Four motor connectors on a drone's power board return their current to the battery through this conductor. With the board's middle as datum, in mm, the negative post is at (−34, 0), M8 with a 16 mm land. Pins with 4 mm tips on 5 mm shoulders stand at (−1.5, 36), (24.5, 36), (11.5, −36) and (37.5, −36). The positive conductor already fills the middle of the same plane, from x −18.5 to 42 and y ±14, with 9 mm wide fingers out to y ±40.5 at x 11.5 and 37.5 on the +y side, and at −1.5 and 24.5 on the other. The board ends at x ±57 and y ±58, and metal standoffs of 4.2 mm stand at (±48, ±48). Current is 45 A a motor, 150 A for 30 s, at 78.3 V; everything is potted later. Volume is 400 a year.

The middle is taken, so the current has to go round the outside. The bar is a fork: from the post, two legs run along the board's edges at y ±58, and a short 9 mm finger turns inward to each pin.

Each leg is 10.5 mm wide, from y 43.5 to 54. That keeps 3 mm to the positive fingers' ends and 4 mm to the board's edge. In 1.9 mm copper it is 20 mm² for two motors: 4.5 A/mm² in hover and 15 A/mm² at peak, which warms it by about 35 K in 30 s. The legs are therefore the hottest part of the bar.

The legs end just past their last pins, at x 29 and x 42, and the longer one clears its standoff by about 4 mm. The corners by the post are cut off at 45 degrees.

It is cut flat by laser and tinned for soldering.

CAD program (CadQuery, mm):

```python
"""Minus bar. A fork that reaches round the outside of the positive conductor."""

import math
import cadquery as cq

CLEAR = {3: 3.4, 4: 4.5, 5: 5.5, 6: 6.6, 8: 8.4}
BOARD_X = 357
MOTOR_PLUG_X = (5, 31)
MOTOR_PLUG_Y = 36
MOTOR_PITCH = 13
MOTOR_TIP_D = 4
SOLDER_PLAY = 0.2
BAR_T = 1.9
BAR_FINGER = 9
BAR_LEG = 10.5
BAR_GAP = 3
POST_X = (323, 349)
POST_COLLAR = 21
BOTH = (-1, 1)


def motor_pins(pole):
    """The motor sockets' plus (1) or minus (-1) pins."""
    return [(x + sy * pole * MOTOR_PITCH / 2, sy * MOTOR_PLUG_Y) for sy in BOTH for x in MOTOR_PLUG_X]


POSTS = [(x - BOARD_X, 0) for x in POST_X]


def bus_bar(outline, pole, root):
    """A copper bar with a finger from y = root to each pin of its pole."""
    pins = motor_pins(pole)
    fingers = (
        cq.Workplane("XY")
        .pushPoints([(x, math.copysign((abs(y) + root) / 2, y)) for x, y in pins])
        .rect(BAR_FINGER, abs(MOTOR_PLUG_Y - root) + BAR_FINGER)
        .extrude(BAR_T)
    )
    return (
        cq.Workplane("XY")
        .polyline(outline)
        .close()
        .extrude(BAR_T)
        .union(fingers)
        .edges("|Z")
        .fillet(2)
        .pushPoints(pins)
        .circle((MOTOR_TIP_D + SOLDER_PLAY) / 2)
        .cutThruAll()
        .pushPoints([POSTS[pole > 0]])
        .circle(CLEAR[8] / 2)
        .cutThruAll()
    )


inner = MOTOR_PLUG_Y + BAR_FINGER / 2 + BAR_GAP
outer, back, front = inner + BAR_LEG, POSTS[0][0] - POST_COLLAR / 2, POSTS[0][0] + POST_COLLAR / 2


def leg(side):
    end = max(x for x, y in motor_pins(-1) if y * side > 0) + BAR_FINGER / 2
    return [(x, side * y) for x, y in ((back, outer - 24), (back + 24, outer), (end, outer), (end, inner), (front + 9, inner), (front, inner - 9))]


result = bus_bar([*leg(-1), *reversed(leg(1))], -1, inner + BAR_LEG / 2)
```
